Background: each hip of a four-legged robot has two drives with crossing axes. The first rolls the leg sideways; this bracket hangs on its output and holds the second, which pitches the leg.

Take the second drive's front face as z = 0, with its axis as z and its body on the minus side.
- Second drive: 56 mm pilot, eight M3 screws on a 45.5 mm radius, the first 22.5° from x; body 42 mm deep, reaching 45.8 mm from its axis toward the first drive.
- First drive: its axis runs along x at z = -25.5. Its flat 43 mm output face stands at x = 57, with three 4 mm pins, 3 mm proud, and three M4 threads, each 30° anticlockwise from a pin as one faces the output, all on a 14.25 mm radius.
- The thigh turns beyond z = 8.5.
- Either drive can give 23.7 N m.
- 240 brackets a year; every gram swings with the leg.

Only 11.2 mm lies between the first drive's face and the second drive's body. A 7 mm arm with 2.2 mm button heads fits there and leaves about 2 mm.

The bracket is an L, milled from solid 7075-T6: a round plate on the pitch drive, and the arm square to it. The pitch drive's peak torque twists the 44 × 7 mm arm, at 3.3 × 23,700 / (44 × 7²) = 36 MPa, so the arm is stiff rather than highly stressed.

The plate is 6 mm at its rim, pocketed to 3 mm. The M3 cap heads, 3 mm high, sink level with the rim, 2.5 mm short of the turning thigh. A 56.06 mm bore centres the drive. In the arm, the M4 screws clamp, and friction carries the torque: with 3.5 kN in each screw and a friction of 0.15, up to 3 × 3,500 × 0.15 × 14.25 = 22,400 N mm, or 22 N m. That is just short of the peak, so the screws must be of class 10.9 and tightened to 4 kN each: 3 × 4,000 × 0.15 × 14.25 = 25,700 N mm, or 25.7 N m. The pins have about 0.06 mm of play in their 4.07 mm holes, and take the load only when the joint slips. Even if one pin then bears the peak alone, 23,700 / 14.25 = 1,660 N on 4 × 2.7 mm of hole, inside the chamfer, is 154 MPa, far below the yield of 7075-T6.

CAD program (FreeCAD, mm):

```python
"""Hip bracket."""

import math
import FreeCAD as App
import Part
from FreeCAD import Vector

HIP_OUT = 95.5
RUN = 0.03
EDGE = 0.3
LEAD = 0.5
CLEAR = {2.5: 2.9, 3: 3.4, 4: 4.5, 5: 5.5}
DRIVE_L = 42
NOSE_Z = 7
PILOT_D = 56
MODULE = 0.5
SUN = 18
PLANET = 39
ORBIT = MODULE * (SUN + PLANET) / 2
PIN_HOLE = 4.07


def polar(radius, angle):
    return radius * math.cos(math.radians(angle)), radius * math.sin(math.radians(angle))


def ring_of(count, radius, start=0):
    return [polar(radius, start + 360 * k / count) for k in range(count)]


RIM_HOLES, PIN_HOLES, OUTPUT_HOLES = ring_of(8, 45.5, 22.5), ring_of(3, ORBIT), ring_of(3, ORBIT, 30)
MOUNT_T, MOUNT_WEB, BRACKET_R, ARM_X, ARM_T, ARM_R, LEG_PLANE = 6, 3, 51, 57, 7, 22, 21
PITCH_FACE = HIP_OUT - LEG_PLANE - DRIVE_L - NOSE_Z


def belt(circles):
    """The face whose outline runs anticlockwise round circles (x, y, radius)."""
    following = circles[1:] + circles[:1]
    angles = []  # where the outline leaves each circle
    for (x, y, r), (u, v, s) in zip(circles, following):
        angle = math.atan2(v - y, u - x) + math.asin((r - s) / math.hypot(u - x, v - y))
        angles.append(angle - math.pi / 2)

    def at(circle, angle):
        x, y, r = circle
        return Vector(x + r * math.cos(angle), y + r * math.sin(angle), 0)

    edges = []
    for k, (circle, after) in enumerate(zip(circles, following)):
        start, end = angles[k - 1], angles[k]
        middle = start + (end - start) % (2 * math.pi) / 2
        edges.append(Part.Arc(at(circle, start), at(circle, middle), at(circle, end)).toShape())
        edges.append(Part.LineSegment(at(circle, end), at(after, end)).toShape())
    return Part.Face(Part.Wire(edges))


def on_arm(points, x):
    """Places for holes in the arm's face at x."""
    return [Vector(x, v, u - PITCH_FACE) for u, v in points]


def countersunk(radius, sink_radius, depth, point, axis):
    """The cutter for a hole with a 90 degree countersink at point, going along axis."""
    hole = Part.makeCylinder(radius, depth, point, axis)
    return hole.fuse(Part.makeCone(sink_radius, radius, sink_radius - radius, point, axis))


plate = belt([(0, 0, BRACKET_R), (ARM_X - 0.2, 0.2 - ARM_R, 0.2), (ARM_X - 0.2, ARM_R - 0.2, 0.2)]).extrude(Vector(0, 0, MOUNT_T))

# the roll drive's nose bears on the arm's outer face, at ARM_X
inner = ARM_X - ARM_T
top_left, low_left = Vector(inner, -ARM_R, 0), Vector(inner, -ARM_R, -PITCH_FACE)
top_right, low_right = Vector(inner, ARM_R, 0), Vector(inner, ARM_R, -PITCH_FACE)
outline = Part.Wire([
    Part.LineSegment(top_left, low_left).toShape(),
    Part.Arc(low_left, Vector(inner, 0, -PITCH_FACE - ARM_R), low_right).toShape(),
    Part.LineSegment(low_right, top_right).toShape(),
    Part.LineSegment(top_right, top_left).toShape(),
])
arm = Part.Face(outline).extrude(Vector(ARM_T, 0, 0))

bracket = plate.fuse(arm).removeSplitter()
bracket = bracket.cut(Part.makeCylinder(BRACKET_R - 2, MOUNT_T, Vector(0, 0, MOUNT_WEB)))
bracket = bracket.cut(countersunk((PILOT_D + 2 * RUN) / 2, PILOT_D / 2 + LEAD, MOUNT_T, Vector(0, 0, 0), Vector(0, 0, 1)))

holes = [Part.makeCylinder(CLEAR[3] / 2, MOUNT_WEB, Vector(x, y, 0)) for x, y in RIM_HOLES]
holes += [countersunk(PIN_HOLE / 2, PIN_HOLE / 2 + EDGE, ARM_T, p, Vector(-1, 0, 0)) for p in on_arm(PIN_HOLES, ARM_X)]
holes += [Part.makeCylinder(CLEAR[4] / 2, ARM_T, p, Vector(1, 0, 0)) for p in on_arm(OUTPUT_HOLES, inner)]
bracket = bracket.cut(holes)

result = bracket.removeSplitter()
Part.show(result)
```
